A linear module has a slot 36.6 mm wide along its top, and this part keeps it covered while a carriage travels 400 mm at up to 250 mm/s. From the idle end of the body, clamps with M3 screws hold it at x 0 and 548, 15 mm to each side of the centreline; behind the second clamp a wall rises at x 553; magnets lie under its edges, 19.6 to 22.6 mm from the centreline, and the carriage's openings are 51 mm wide. Inside the carriage, guides lift it 9 mm and lay it down again on slopes of 21° with bends of 30 mm radius, so nearly all of it flexes on a full stroke; the room is a clean one, and 1,500 are needed yearly.

It must flex without end, not rust, and be drawn by magnets. Hard-rolled 301 does all three, since the rolling makes it magnetic.

At 0.1 mm thick, a 30 mm bend strains it only elastically: 190,000 x 0.1 / 60 = 317 MPa. It springs flat behind the carriage, so nothing is formed. It is cut from strip bought 47 mm wide with rounded, burr-free edges: a laser would anneal the long edges, and annealed 301 yields from about 205 MPa. Only the ends, which the clamps hold still, are laser-cut. The flat blank is 558.3 mm long: 555.5 mm from end to end as drawn, and 2.8 mm more for the wave. A width of 47 mm overlaps each edge of the slot by 5.2 mm, covers the magnets fully and leaves 2 mm at each side of the carriage's openings.

The ends have open slots 3.4 mm wide instead of holes. They let the strip be set by 1.5 mm before it is clamped, which takes up the tolerance of the extra length that the wave needs. At x 548 the wall stops it after 1.25 mm, so that end is clamped first and the strip is set at the idle end.

CAD program (build123d, mm):

```python
"""Sealing strip. Flat when free; drawn with the elastic wave that travels with the carriage, whose middle is x = 0."""

import math
from build123d import *

STROKE = 400
POSITION = 258  # of the carriage, from the idle end of its stroke
STROKE_START = 74
CLEAR = {3: 3.4, 4: 4.5}
BASE_L = STROKE + 144
TOP_Z = 60
STRIP_W, STRIP_T = 47, 0.1
STRIP_SET = 1.5  # the slots in its ends let it be set this far before it is clamped
WAVE_H, WAVE_FOOT, WAVE_ANGLE, WAVE_R = 9, 59, 21, 30  # the strip's wave inside the carriage
WAVE_CREST = WAVE_FOOT - WAVE_H / math.tan(math.radians(WAVE_ANGLE))
CLAMP_X = (0, BASE_L + 4)
CLAMP_W = 7.5
CLAMP_SCREW_Y = 15
CARRIAGE_X = STROKE_START + POSITION


def both(half):
    """A whole outline from its half at positive first coordinates."""
    return [*half, *((-a, *rest) for a, *rest in reversed(half))]


def outline(plane, corners):
    """A polygon as a sketch; a corner's third number is its radius."""
    with BuildSketch(plane) as shape:
        Polygon(*[c[:2] for c in corners], align=None)
        for a, b, radius in (c for c in corners if len(c) == 3):
            fillet(shape.vertices().sort_by_distance((a, b, 0))[0], radius)
    return shape.sketch


def wave_side(x0, x1, lift, depth):
    """The side view of a band that follows the strip's wave from x0 to x1: lift over the strip's underside, and depth thick."""
    slant = math.tan(math.radians(WAVE_ANGLE / 2))
    lines = []
    for rise in (lift, lift + depth):
        foot = (WAVE_FOOT + rise * slant, TOP_Z + rise, WAVE_R + STRIP_T - rise)
        crest = (WAVE_CREST + rise * slant, TOP_Z + WAVE_H + rise, WAVE_R + rise)
        lines.append([(x1, TOP_Z + rise), *both([foot, crest]), (x0, TOP_Z + rise)])
    return outline(Plane.XZ, lines[0] + lines[1][::-1])


STRIP_X0, STRIP_X1 = CLAMP_X[0] - CLAMP_W / 2 - CARRIAGE_X, CLAMP_X[1] + CLAMP_W / 2 - CARRIAGE_X

with BuildPart() as strip:
    extrude(wave_side(STRIP_X0, STRIP_X1, 0, STRIP_T), STRIP_W / 2, both=True)
    with BuildSketch(Plane.XY.offset(TOP_Z)):
        with Locations(*[(x, s * CLAMP_SCREW_Y) for x in (STRIP_X0, STRIP_X1) for s in (-1, 1)]):
            SlotCenterToCenter(CLAMP_W + 2 * STRIP_SET, CLEAR[3])
    extrude(amount=1, both=True, mode=Mode.SUBTRACT)

result = strip.part
```
